This is the rotating outer shell of a drone's outrunner motor. It holds the magnets, grips the shaft and drives the propeller. Heights count from the top of the spacer on the upper bearing, where the bell rests.

- The magnet ring, 70.4 mm outside and 16 mm long, sits from −4 to −20 mm, centred on the shaft.
- The stator's windings reach up to −2 mm. The fixed housing's rim is at −23 mm.
- The shaft has an 11 mm ground seat, and a 15 mm head whose underside is at +9.5 mm.
- The propeller clamp rests at +4.5 mm, on a round-ended foot 24 mm wide and 70 mm long. It centres on the shaft's head with a 15 mm bore and has four M3 screws at the corners of a 16.4 mm square.

It runs at up to 6,200 rpm with 114 N of thrust and 3.5 N m. The windings depend on air drawn through the bell. It works in rain and dust. Yearly need: 3,600.

Magnets and shaft must share one axis, or the rotor shakes at 6,200 rpm. So the bell is turned from 6061-T6 bar, with magnet seat and shaft hole cut in the same chucking.

The outside is 74 mm. A 70.46 mm seat leaves a thin bond gap round the magnet ring and about 1.8 mm of wall, and a ledge at −4 mm sets the ring's height. The skirt ends at −22 mm, 1 mm above the housing.

The cap is 4.5 mm thick, which gives the clamp's M3 screws their thread. A 14.5 mm boss rises to +9.5 mm inside the clamp's bore. It lengthens the grip on the shaft and seats the head. The hole is 10.97 mm, a light press on the 11 mm seat.

Six curved vents, 10 mm wide on a 25 mm radius, let air past the windings and leave six spokes about 5.5 mm wide. The clamp's foot covers nearly a third of their area, so some 760 of 1,100 mm² stay open. The bell is tumbled and anodised, and balanced once the magnets are in.

CAD program (CadQuery, mm):

```python
"""Motor bell. The top of the spacer, from which the brief's heights count, lies on z = 34.5."""

import math

import cadquery as cq

LEAD_IN = 0.4
STATOR_Z = 15
STACK = 15
BELL_SEAT = 70.46
BELL_LEDGE = 1.5
BELL_HOLE = 10.97
BELL_BOSS = (14.5, 5)
BELL_R, BELL_BOTTOM, BELL_CEILING, BELL_TOP, BELL_SEAM_Z, BELL_SEAM = 37, 12.5, 34.5, 39, 34.5, (0.9, 0.4)
VENT_R, VENT_WIDTH, VENT_SPAN, VENTS = 25, 10, 24, 6
CLAMP_SCREW = 8.2

BOSS_TOP = BELL_TOP + BELL_BOSS[1]
MAGNET_TOP = STATOR_Z + STACK + 0.5


def make_vent():
    """A curved slot through the cap, centred on +x."""
    half = math.radians(VENT_SPAN / 2)
    cos, sin = math.cos(half), math.sin(half)
    r = VENT_WIDTH / 2
    inner, outer = VENT_R - r, VENT_R + r
    tip = (VENT_R * cos - r * sin, VENT_R * sin + r * cos)
    return (
        cq.Workplane("XY", origin=(0, 0, BELL_CEILING))
        .moveTo(inner * cos, -inner * sin)
        .threePointArc((inner, 0), (inner * cos, inner * sin))
        .threePointArc(tip, (outer * cos, outer * sin))
        .threePointArc((outer, 0), (outer * cos, -outer * sin))
        .threePointArc((tip[0], -tip[1]), (inner * cos, -inner * sin))
        .close()
        .extrude(BELL_TOP - BELL_CEILING)
    )


seat, boss, c = BELL_SEAT / 2, BELL_BOSS[0] / 2, LEAD_IN
bell = (
    cq.Workplane("XZ")
    .polyline([
        (BELL_HOLE / 2, BELL_CEILING),
        (seat - BELL_LEDGE, BELL_CEILING),
        (seat - BELL_LEDGE, MAGNET_TOP),
        (seat, MAGNET_TOP),
        (seat, BELL_BOTTOM + c),
        (seat + c, BELL_BOTTOM),
        (BELL_R - c, BELL_BOTTOM),
        (BELL_R, BELL_BOTTOM + c),
        (BELL_R, BELL_TOP - 1),
        (BELL_R - 1, BELL_TOP),
        (boss, BELL_TOP),
        (boss, BOSS_TOP - c),
        (boss - c, BOSS_TOP),
        (BELL_HOLE / 2 + c, BOSS_TOP),
        (BELL_HOLE / 2, BOSS_TOP - c),
    ])
    .close()
    .revolve(360, (0, 0), (0, 1))
)

# seam under the cap
seam = (
    cq.Workplane("XY", origin=(0, 0, BELL_SEAM_Z))
    .circle(BELL_R)
    .circle(BELL_R - BELL_SEAM[1])
    .extrude(BELL_SEAM[0])
)
bell = bell.cut(seam)

# cooling vents
vent = make_vent()
for k in range(VENTS):
    bell = bell.cut(vent.rotate((0, 0, 0), (0, 0, 1), (k + 0.5) * 360 / VENTS))

screws = (
    cq.Workplane("XY", origin=(0, 0, BELL_BOTTOM))
    .rect(2 * CLAMP_SCREW, 2 * CLAMP_SCREW, forConstruction=True)
    .vertices()
    .circle(1.5)
    .extrude(BOSS_TOP - BELL_BOTTOM)
)
bell = bell.cut(screws)

result = bell
```
